The base of a self-emptying robot vacuum has a 650 W suction motor that stands upright in a plastic cup. This part holds its upper end. Heights count from the motor's top face, on the motor's axis.

- Motor: 0.85 kg, 33,000 rpm, 88 mm in diameter at the top, edge rounded by 3 mm. Air enters through a 38 mm hole in its top face and leaves lower down into the cup.
- Cup: 104.8 mm bore beside the motor, rim at height 5.4. On one side its wall is open over a width of 36 mm, from the rim down past this part, where the air leaves by a channel.
- Deck above: 2.5 mm of ABS across a span of 120 mm, flat underside at height 7.5, with a 42 mm air opening.
- Air must not short-circuit from the cup back to the inlet.
- Buzz should not reach the housing.
- A courier's drop, taken at 50 g, throws about 250 N sideways onto this end.
- The air in the cup gets warm. The motor starts with 0.25 N m.
- Volume: 200,000 a year.

Centring, sealing and damping all call for rubber, so one ring does all three, helped by soft foam where it meets the deck. I choose EPDM, which stands warm air, pressed from a weighed charge.

The ring caps the motor's edge: 3 mm over the top face and a skirt 8 mm down the side. Its bore is 86.2 mm on the 88 mm motor, so it is stretched by 2 per cent and grips without glue. Only the lowest 5 mm of the skirt reaches out to the cup, which leaves little rubber to carry buzz. It is moulded at 103.6 to 103.8 mm, less than the 104.8 mm bore, because the motor stretches it. On the motor it measures 105.2 to 105.4 mm, a light squeeze of 0.2 to 0.3 mm all round that centres the motor. Moulded at 105.2 to 105.4 mm, it would grow to about 107 mm on the motor, and 9.5 mm of rubber would have to go into a gap of 8.4 mm. With that squeeze of 1.1 mm the ring would go in hard and pass on more buzz. In a drop, 250 N over 88 x 5 mm is 0.6 MPa. Toward the cup's opening only 88 - 36 = 52 mm of that width bears, at 1 MPa, which the rubber takes for an instant.

For the air, a lip of 44 mm bore stands round the inlet and the deck's opening. It is 5.4 mm high where there are 7.5 mm, and a ring of soft closed-cell EPDM foam, 3 mm thick, closes the rest. I ask the deck's designer to have this foam stuck to the deck's underside, round the opening, with a bore of 43 mm and an outside of 58 mm, so that it covers the lip. The foam is squeezed by 0.9 mm and seals with little force. A lip that reached the deck by itself, 8.8 mm high, would have to be squeezed by 1.3 mm, or 15 per cent. That asks too much of the deck: such a lip is some 850 mm² of solid rubber, and at 2.5 MPa, usual for 50 Shore A, it pushes back with 0.15 x 2.5 x 850 = 320 N. The deck would bow up instead, and take the motor's buzz with it. The rest of the ring stays clear of the deck.

With so little force on the lip, the skirt must keep the motor from turning as it starts. Its lightest squeeze, 0.2 mm in 8.6 mm, is 2.3 per cent, and at 2.5 MPa that presses with 0.058 MPa on some 1,450 mm² of the cup's wall, or 84 N. With a friction of 0.3, 52 mm from the axis, it holds 84 x 0.3 x 0.052 = 1.3 N m, five times the 0.25 N m of the start.

The model, in FreeCAD:

```python
"""Upper motor mount. Seals the fan's inlet to the deck, and centres the motor in the shroud."""

import FreeCAD as App
import Part
from FreeCAD import Vector

WALL = 2.5
THIN = 2
BAND_LOW = 143
BASE_CEILING = BAND_LOW - WALL
MOTOR_Z = (27, 133)
SHROUD_R = 54.5
GASKET_T = 3  # foam ring on the deck, over the lip
GASKET_SQUEEZE = 0.9


def turned(profile):
    """A profile of (radius, height), revolved about an upright axis."""
    points = [Vector(r, 0, z) for r, z in profile]
    face = Part.Face(Part.makePolygon(points + points[:1]))
    return face.revolve(Vector(0, 0, 0), Vector(0, 0, 1), 360)


lip = BASE_CEILING - MOTOR_Z[1] - GASKET_T + GASKET_SQUEEZE
# The skirt is moulded smaller than the shroud's bore, since the motor stretches it
mount = turned([(22, 0), (43.1, 0), (43.1, -8), (SHROUD_R - THIN - 0.7, -8), (SHROUD_R - THIN - 0.6, -3), (48, -3), (47.5, 3), (28, 3), (27, lip), (22, lip)])

result = mount
Part.show(result)
```
